Three identical guide wheels lead an elastic flat belt through the arm of a roundness tester. Please design the wheel.

Each turns on a fixed 8 mm pin with two shielded 688 bearings, 8 x 16 x 5 mm. Between the pin's shoulder and its circlip there are 23 mm, measured over the bearings' outer faces. The belt runs in the middle of that length. It is 18 mm wide and 1.2 mm thick, of polyurethane without cords, and only its wheels keep it in line.

Room is tight at the arm's front end: two wheels stand one above the other, as little as 31 mm between centres, and each centre is 15.5 mm from the nearest wall.

The belt pulls with up to 31 N in each strand and moves at about 90 mm/s, always the same way, for about 3 s at a time, 800,000 times a year. A little copper dust gets in. With three in each machine, we need 180 a year.

The wheel has to steer the belt and fit a 31 mm pitch. It is turned from 6061 aluminium and black anodised.

- **Diameter:** 24 mm on the track and 28 mm over the rims. That leaves 3 mm between neighbouring wheels and 1.5 mm to the wall, and still 3.7 mm of metal round the bearings.
- **Track:** crowned by 0.3 mm in radius, so the belt runs to the middle by itself. The track is 21 mm wide, so 1.5 mm stays free beside each edge of the belt, and the 1 mm rims touch it only if it strays.
- **Bearings:** one at each end, 5 mm deep and flush, which makes the wheel 23 mm wide, as the pin asks. Set so far apart, they hold the wheel straight when the belt pulls off centre. The seats are bored 0.01 mm under size for a light press fit.
- **Bore:** between the seats it is 14 mm, which leaves a 1 mm shoulder against each outer ring and stays clear of the inner one.

CAD program (CadQuery, mm):

```python
"""Idler."""

import cadquery as cq

LEAD_IN = 0.5
BEARING_GRIP = 0.01  # seats for outer rings are bored this much under size
BELT_W = 18
CROWN_H, TRACK_LAND = 0.3, 1.5  # ISO 22: the crown centres the belt, clear of the rims
TRACK_W, TRACK_RIM, TRACK_RIM_H = BELT_W + 2 * TRACK_LAND, 1, 2
WHEEL_W = TRACK_W + 2 * TRACK_RIM
IDLER_D, IDLER_BORE = 24, 14
IDLER_BEARING = (8, 16, 5, 10.6)  # 688: bore, outside, width, inner ring


def wheel_section(d):
    """Half the section of a wheel whose track, between two rims, is crowned to that diameter."""
    land, rim = d / 2 - CROWN_H, d / 2 + TRACK_RIM_H
    low = [(0, 0), (rim, 0), (rim, TRACK_RIM), (land, TRACK_RIM), (land, TRACK_RIM + TRACK_LAND)]
    high = [(r, WHEEL_W - z) for r, z in reversed(low)]
    return (
        cq.Workplane("XZ")
        .polyline(low)
        .threePointArc((d / 2, WHEEL_W / 2), high[0])
        .polyline(high[1:], includeCurrent=True)
        .close()
    )


seat, width = IDLER_BEARING[1] - BEARING_GRIP, IDLER_BEARING[2]
idler = (
    wheel_section(IDLER_D)
    .revolve(360, (0, 0), (0, 1))
    .faces(">Z").workplane().hole(IDLER_BORE)
    # seats for 688 bearings
    .faces(">Z").workplane().hole(seat, width)
    .faces("<Z").workplane().hole(seat, width)
    .faces("<Z or >Z").edges(cq.selectors.RadiusNthSelector(0)).chamfer(LEAD_IN)
)

result = idler
```
